- Back wall of the hand-steering arm on a pallet stacker; it joins the arm's two side plates.
- Datum: the pin on which the arm pitches. With the arm upright, this wall's inner face lies 53 mm from the pin and leans 6.4 degrees inward toward the top. Its point nearest the pin counts as the pin's level.
- The side plates are 54 mm apart inside and end 288 mm up.
- The grip head is held by four M5 screws, 14 mm either side of the middle, 202 and 275 mm above the pin itself. With the arm upright they run horizontally, so 6.4 degrees off square to this wall.
- A small switch sits inside, level with the pin and 19 mm off the middle, on two M3 screws 22 mm apart along the arm.
- Two fixed 10 mm plates, 14 to 24 mm off the middle, stop the arm against this wall: at 26 to 36 mm below the pin's level when upright, at 22 to 30 mm above it when fully down.
- Hand force: 300 N, 364 mm from the pin.
- Welded steel arm, powder coated. 300 a year.

The wall closes the arm into a channel, carries the head and takes the blows of both end stops. A flat strip of S235, laser cut and welded between the side plates, does all three.

It is 54 mm wide, to fit between the sides, and 328 mm long. It starts 40 mm below the pin's level, so that the lower stop area is fully backed, and ends with the side plates at 288.

With the arm fully down, 300 N x 364 mm over a 26 mm lever make 4.2 kN, or 2.1 kN on each stop plate. On 10 x 8 mm that is 26 MPa. The stops land 3 to 13 mm from the side plates, so the force goes almost straight into their welds.

The 5 mm thickness gives the four M5 threads about six turns each, so the head needs no nuts inside the arm. The laser cuts square to the strip, so these four holes are drilled and tapped with the strip tilted 6.4 degrees; on its back face they lie 196.8 and 270.2 mm above the pin's level. Two M3 threads hold the switch.

CAD program (build123d, mm):

```python
"""Tiller web."""

import math
from build123d import *

X = Vector(1, 0, 0)
Z = Vector(0, 0, 1)
SIDES = (-1, 1)
CAM_SWITCH_SCREW = 11
TILLER_HALF, TILLER_T, TILLER_WEB, TILLER_WEB_T, TILLER_LEAN = 30, 3, 58, 5, 6.4
TILLER_CHEEK_Y, TILLER_CHEEK_T = 14, 10
HEAD_SCREWS = [(s * 14, z) for z in (202, 275) for s in SIDES]


def at_y(y):
    return Plane.XZ.offset(-y)


def polar(r, angle, centre=(0, 0)):
    return centre[0] + r * math.cos(math.radians(angle)), centre[1] + r * math.sin(math.radians(angle))


def edges_of(corners, closed=True):
    """Lines and tangent arcs through corners (u, v) or (u, v, radius)."""
    points, runs, edges = [Vector(c[0], c[1]) for c in corners], [], []
    for k, (p, c) in enumerate(zip(points, corners)):
        if len(c) > 2 and c[2]:
            a, b = (points[k - 1] - p).normalized(), (points[(k + 1) % len(points)] - p).normalized()
            half = math.acos(a.dot(b)) / 2
            runs.append((p + a * (c[2] / math.tan(half)), p + (a + b).normalized() * (c[2] / math.sin(half) - c[2]), p + b * (c[2] / math.tan(half))))
        else:
            runs.append((p,))
    for k, run in enumerate(runs):
        ahead = runs[(k + 1) % len(runs)][0]
        if len(run) == 3:
            edges.append(Edge.make_three_point_arc(*run))
        if (closed or k < len(runs) - 1) and (ahead - run[-1]).length > 1e-6:
            edges.append(Edge.make_line(run[-1], ahead))
    return edges


def sketch(plane, corners):
    face = Face(Wire(edges_of(corners)))
    return plane * (face if face.normal_at().Z > 0 else -face)


def along_y(corners, y0, y1, mode=Mode.ADD):
    extrude(sketch(at_y(y1), corners), y1 - y0, mode=mode)


def facing(spot, way):
    return Plane(spot, z_dir=way).location


def rounds(d, spots, way, length, mode=Mode.ADD):
    with Locations(*(facing(s, way) for s in spots)):
        Cylinder(d / 2, length, align=(Align.CENTER, Align.CENTER, Align.MIN), mode=mode)


def holes(d, spots, way, depth):
    rounds(d, spots, way, depth, Mode.SUBTRACT)


def on_x(x, spots):
    return [(x, y, z) for y, z in spots]


def on_web(along, angle=0.0, inward=0.0):
    """A point on the inside of the arm's web, with the tiller pitched by angle."""
    return polar(along, 90 + TILLER_LEAN + angle, polar(TILLER_WEB - TILLER_WEB_T - inward, TILLER_LEAN + angle))


ARM_ENDS = (-40, 288)
ARM_BACK = [polar(along, 90 + TILLER_LEAN, polar(TILLER_WEB, TILLER_LEAN)) for along in ARM_ENDS]
ON_WEB = Plane((on_web(0)[0], TILLER_CHEEK_Y + TILLER_CHEEK_T / 2, on_web(0)[1]), x_dir=Z.rotate(Axis.Y, -TILLER_LEAN), z_dir=-X.rotate(Axis.Y, -TILLER_LEAN))

half = TILLER_HALF - TILLER_T
with BuildPart() as p:
    along_y([*ARM_BACK, *(on_web(along) for along in reversed(ARM_ENDS))], -half, half)
    holes(5, on_x(0, HEAD_SCREWS), X, TILLER_WEB)
    holes(3, [ON_WEB.from_local_coords((s * CAM_SWITCH_SCREW, 0, 0)) for s in SIDES], -ON_WEB.z_dir, TILLER_WEB_T)

result = p.part
```
